This shaft carries the rotor of a portable drill's motor, 0.68 N m at 16,700 rpm both ways, and drives a wheel of 47 teeth, module 0.8, left-hand helix of 20° and profile shift -0.45, at 23.41 mm between centres. In mm above the gear cover's underside, it meets that wheel from -17.5 to -9.5, a 12 mm oil seal from 0 to 7, bearing 6001 from 8 to 16, a fan of 13.9 bore from 18 to 30, an insulating sleeve of 14 bore from 36 to 134 with the iron core on it from 57 to 112, a commutator of 12 bore from 134 to 156, bearing 6200 from 160 to 169, and a magnet ring of 6 bore from 174.4 to 180.4. When the clutch behind the wheel slips at 6.2 N m, the shaft feels 6.2 x 8/47 = 1.06 N m; 2,000 a year.

The centre distance leaves eight teeth for the shaft, with a root circle of only 5.5 mm. No bored pinion fits there, so the teeth are hobbed on the shaft itself, which is turned from 42CrMo4 and hardened at that end.

Behind the teeth a neck of 5.4 mm lets the hob run out. It is the weakest place: at clutch slip the teeth push sideways with 1,060 / 3.4 / cos 21° = 334 N, 7.3 mm away, and bend it with 32 x 334 x 7.3 / (π x 5.4³) = 158 MPa, which the hardened steel bears. From there a cone widens to 12 mm and opens the seal's lip as the shaft enters.

The shaft is thickest in the middle, 14.03 mm, and steps down both ways, so fan and lower bearing go on from below, and sleeve, commutator, upper bearing and magnet ring from above. Sleeve, commutator and magnet ring each sit with 0.03 mm of press.  Both bearing seats are ground, with a relief groove at the shoulder.

The model, in FreeCAD:

```python
"""Armature shaft."""

import math

import FreeCAD as App
import Part
from FreeCAD import Vector

Z = Vector(0, 0, 1)
PRESS = 0.03  # onto a shaft that is pressed in
SNUG = 0.005  # onto a shaft under a ball bearing, k5
SMALL_CENTRE = 2.5
RELIEF_R, RELIEF_W = 0.5, 2  # the groove at a ground shoulder, as deep as its radius
MOTOR_WALL = 3
FIRST, HELIX = (0.8, 8, 47, 0.45), 20
BACKLASH = 0.06  # off each tooth
TOPPED, TOPPING = 12, 0.1  # pinions of up to so many teeth are turned this much smaller, which leaves their tips a land of a quarter module

CLUTCH_Z = -22.2
DISC_T = 1.8
LINING_T = 1.4
FIRST_W = 8
DISC_SPRING_H = 1.5
FIRST_Z = CLUTCH_Z + DISC_SPRING_H + DISC_T + LINING_T
PINION_Z, PINION_W = FIRST_Z - 1, FIRST_W + 1.5
B6001 = (12, 28, 8, 17.1)
B6200 = (10, 30, 9, 16.4)
FAN_BEARING_Z = 8
TOP_BEARING_Z = 160
BOOT_FLOOR = (24, 1.2)
ARMATURE_FLOAT = 0.2
TOP_SEAT_END = TOP_BEARING_Z + B6200[2] + BOOT_FLOOR[1] + ARMATURE_FLOAT
STACK_Z = 57
STACK_H = 55
SHAFT_D = 14
PINION_NECK, NECK_END, NECK_R, SEAL_SEAT_Z, COMMUTATOR_BORE = 5.4, -4.5, 6, 0.5, 12
COMMUTATOR_H = 22
BRUSH_Z = 145
TOWER_TOP = TOP_SEAT_END + MOTOR_WALL
TACHO_SHAFT = 6
TACHO_MAGNET = (TACHO_SHAFT, 16, 6)
TACHO_MAGNET_Z = TOWER_TOP + 1


def turned(*profile):
    """A closed profile of (diameter, z) or (diameter, z, corner radius), turned about z."""
    points = [Vector(p[0] / 2, 0, p[1]) for p in profile]
    corners = []
    for k, (p, point) in enumerate(zip(profile, points)):
        if len(p) < 3:
            corners.append((point,))
            continue
        r = p[2]
        back = (points[k - 1] - point).normalize()
        ahead = (points[(k + 1) % len(points)] - point).normalize()
        half = back.getAngle(ahead) / 2
        middle = (back + ahead).normalize()
        setback = r / math.tan(half)
        corners.append((point + back * setback, point + middle * (r / math.sin(half) - r), point + ahead * setback))
    edges = []
    for corner, following in zip(corners, corners[1:] + corners[:1]):
        if len(corner) == 3:
            edges.append(Part.Arc(*corner).toShape())
        edges.append(Part.LineSegment(corner[-1], following[0]).toShape())
    return Part.Face(Part.Wire(edges)).revolve(Vector(0, 0, 0), Z, 360)


def relief_profile(d, z, way):
    """In a ground seat, toward its shoulder at z, which lies above it (1) or below (-1)."""
    floor = d - 2 * RELIEF_R
    return [(d, z - way * RELIEF_W), (floor, z - way * (RELIEF_R + 0.2)), (floor, z, RELIEF_R)]


def centre_hole(d, z, way):
    length = 0.8 * d
    return Part.makeCone(d / 2, d / 2 - length * math.tan(math.radians(30)), length, Z * z, Z * way)


def tip_d(module, count, shift, helix):
    return module * (count / math.cos(math.radians(helix)) + 2 + 2 * shift) - TOPPING * (count <= TOPPED)


def twist(module, count, helix, length):
    return math.degrees(2 * length * math.sin(math.radians(helix)) / (module * count))


def tooth_section(module, count, shift, z, helix, backlash):
    """Hobbed involute teeth of 20 degrees, one of them on +x."""
    lean, slope = math.cos(math.radians(helix)), math.tan(math.radians(20))
    pressure, pitch = math.atan(slope / lean), module * count / lean / 2
    base, root, tip = pitch * math.cos(pressure), pitch - (1.25 - shift) * module, tip_d(module, count, shift, helix) / 2
    half = (math.pi / 2 + 2 * shift * slope) / count - backlash / 2 / pitch
    foot, run_out = half + (pitch - root) * math.tan(pressure) / pitch, (pitch - root) / math.tan(pressure)
    form = math.hypot(root, run_out)
    flank = [(math.hypot(root, t), foot + t / pitch - math.atan(t / root)) for t in (0, 0.35 * run_out, 0.7 * run_out)]
    for r in (form + (tip - form) * k / 4 for k in range(5)):
        roll = math.acos(base / r)
        flank.append((r, half + math.tan(pressure) - pressure - math.tan(roll) + roll))
    step = 2 * math.pi / count

    def polar(r, angle):
        return Vector(r * math.cos(angle), r * math.sin(angle), z)

    rim = []
    for middle in (k * step for k in range(count)):
        rising, falling = [[polar(r, middle + side * a) for r, a in flank] for side in (-1, 1)]
        for points in (rising, falling[::-1]):
            spline = Part.BSplineCurve()
            spline.interpolate(points)
            rim.append(spline.toShape())
            if points is rising:
                rim.append(Part.Arc(rising[-1], polar(tip, middle), falling[-1]).toShape())
        rim.append(Part.Arc(falling[0], polar(root, middle + step / 2), polar(root, middle + step - foot)).toShape())
    return Part.Wire(rim)


def teeth(module, count, shift, z, width, helix):
    section = tooth_section(module, count, shift, z, helix, BACKLASH)
    spine = Part.Wire([Part.LineSegment(Z * z, Z * (z + width)).toShape()])
    guide = Part.makeHelix(360 / twist(module, count, helix, width) * width, width, 1)
    guide.translate(Z * z)
    sweep = Part.BRepOffsetAPI.MakePipeShell(spine)
    sweep.setAuxiliarySpine(Part.Wire(guide.Edges), True, 0)
    sweep.add(section)
    sweep.build()
    sweep.makeSolid()
    return sweep.shape()


# Seal and fan bearing; fan and sleeve, knurled; winding head; commutator, knurled; top bearing; the tacho's magnet
seal, seal_end = B6001[0] + SNUG, FAN_BEARING_Z + B6001[2]
sleeve, sleeve_end = SHAFT_D + PRESS, STACK_Z + STACK_H
head, head_end = SHAFT_D - 0.5, BRUSH_Z - COMMUTATOR_H / 2
commutator = COMMUTATOR_BORE + PRESS
top, top_end = B6200[0] + SNUG, TOP_BEARING_Z + B6200[2]
tacho, tacho_end = TACHO_SHAFT + PRESS, TACHO_MAGNET_Z + TACHO_MAGNET[2] + 0.5
lead = 0.5

root = PINION_Z + 1
shaft = turned(
    (0, root),
    (PINION_NECK, root),
    (PINION_NECK, NECK_END, NECK_R),
    (seal, SEAL_SEAT_Z + lead),
    *relief_profile(seal, seal_end, 1),
    (sleeve, seal_end),
    (sleeve, sleeve_end),
    (head, sleeve_end),
    (head, head_end),
    (commutator, head_end),
    (commutator, TOP_BEARING_Z),
    *reversed(relief_profile(top, TOP_BEARING_Z, -1)),
    (top, top_end),
    (tacho, top_end),
    (tacho, tacho_end - lead),
    (tacho - 2 * lead, tacho_end),
    (0, tacho_end),
)
shaft = shaft.fuse(teeth(FIRST[0], FIRST[1], FIRST[3], PINION_Z, PINION_W, HELIX))
shaft = shaft.cut(centre_hole(SMALL_CENTRE, PINION_Z, 1))
shaft = shaft.cut(centre_hole(SMALL_CENTRE, tacho_end, -1))

result = shaft
Part.show(result)
```
